- Safety catch in a fuse switch: while a fuse cover is open, it must keep the switch from being turned on.
- Datum: the axis of the pole's rotor, X forward, Y up.
- Cover's leg: with the cover shut, its end stands at X 24.5, Y 30.8 to 35.5. It withdraws forward as the cover opens.
- Interlock slide: X 28.1 to 31.3, Y 27.6 to 32.6, moving across the pole. In OFF a notch 5 mm wide, open upward from Y 30.5, stands in front of this part; in the last pole the slide ends just short of it instead.
- Spring: 4 mm outside, axis at Y 28, front end at X 9, pushing forward with 3.7 N.
- Housing: a track from Y 25.65 to 30.35, with a stop face at X 27.8 below Y 27.2. On the side toward which the slide pushes, a rib 0.15 mm away backs this part up to Y 34.7: to X 27.6 just behind the slide, and to X 30.8 above it.
- Load: a hand forcing the handle at 4.5 N m pushes the slide sideways with 4,500 / 8.5 = 530 N, all on one catch.
- Near live parts, so insulating and flame-resistant. Three per switch, 90,000 a year.

The spring pushes at Y 28 but the notch opens above Y 30.5, so the pawl is stepped: a low body in the track and a raised head in front.

- **Body:** 4.4 mm high in the 4.7 mm track, which lets it slide without tipping far.
- **Head:** Y 30.8 to 35.5, the full height of the leg's end. With the cover shut, the leg holds it 3.6 mm behind the slide, which is then free to move.
- **Travel:** a shoulder at X 21.3 meets the housing's stop after 6.5 mm. The head then stands 2.9 mm deep in the 3.2 mm slide.
- **Thickness:** 4 mm, to enter the 5 mm notch.

Under a forcing hand, the head's section sees 530 / (4 x 4.7) = 28 MPa of shear. The contact with the slide is only 2.9 x 1.8 mm, or about 100 MPa, so this is the point to test.

It is moulded in PA6-GF30 V0, which insulates. The flat shape needs only a two-plate mould.

The model, in build123d:

```python
"""Cover pawl. It follows the leg of an opening cover into the lock slide's notch, and so bars switching on."""

from build123d import *

DRAFT = 0.6
SPLIT = 33
FRAME_D = 61
LOCK_Y = 27.6
LOCK_NECK = 2.9
LEG_Z = 57.5
PAWL_X = 9
PAWL_Y = 28
PAWL_W = 4.4
PAWL_T = 4
PAWL_TOP = 35.5
PAWL_TRAVEL = 6.5
SLIDE_X, TOE_Y = FRAME_D - SPLIT, LOCK_Y + LOCK_NECK + 0.3


def outline(corners):
    """A face from corners (x, y) or (x, y, radius)."""
    with BuildSketch() as sketch:
        Polygon([c[:2] for c in corners], align=None)
        for x, y, radius in (c for c in corners if len(c) == 3):
            fillet(sketch.vertices().sort_by_distance((x, y, 0))[0], radius)
    return sketch.face()


def pad(shape, z0, z1, mode=Mode.ADD, taper=DRAFT):
    """A pad or pocket from z0 that narrows toward z1 by its draft."""
    face = outline(shape) if isinstance(shape, list) else shape
    solid = Solid.extrude(Pos(Z=z0) * face, (0, 0, z1 - z0))
    walls = [f for f in solid.faces() if abs(f.normal_at().Z) < 0.5]
    add(solid.draft(walls, Plane((0, 0, z0), z_dir=(0, 0, z1 - z0)), taper) if taper else solid, mode=mode)


low, high, nose, stop = PAWL_Y - PAWL_W / 2, PAWL_Y + PAWL_W / 2, LEG_Z - SPLIT, SLIDE_X - 0.2 - PAWL_TRAVEL
with BuildPart() as pawl:
    pad([(PAWL_X, low), (stop, low), (stop, TOE_Y), (nose, TOE_Y), (nose, PAWL_TOP, 0.5), (18.5, PAWL_TOP, 0.5), (18.5, high, 0.8), (PAWL_X, high)], 0, PAWL_T)

result = pawl.part
```
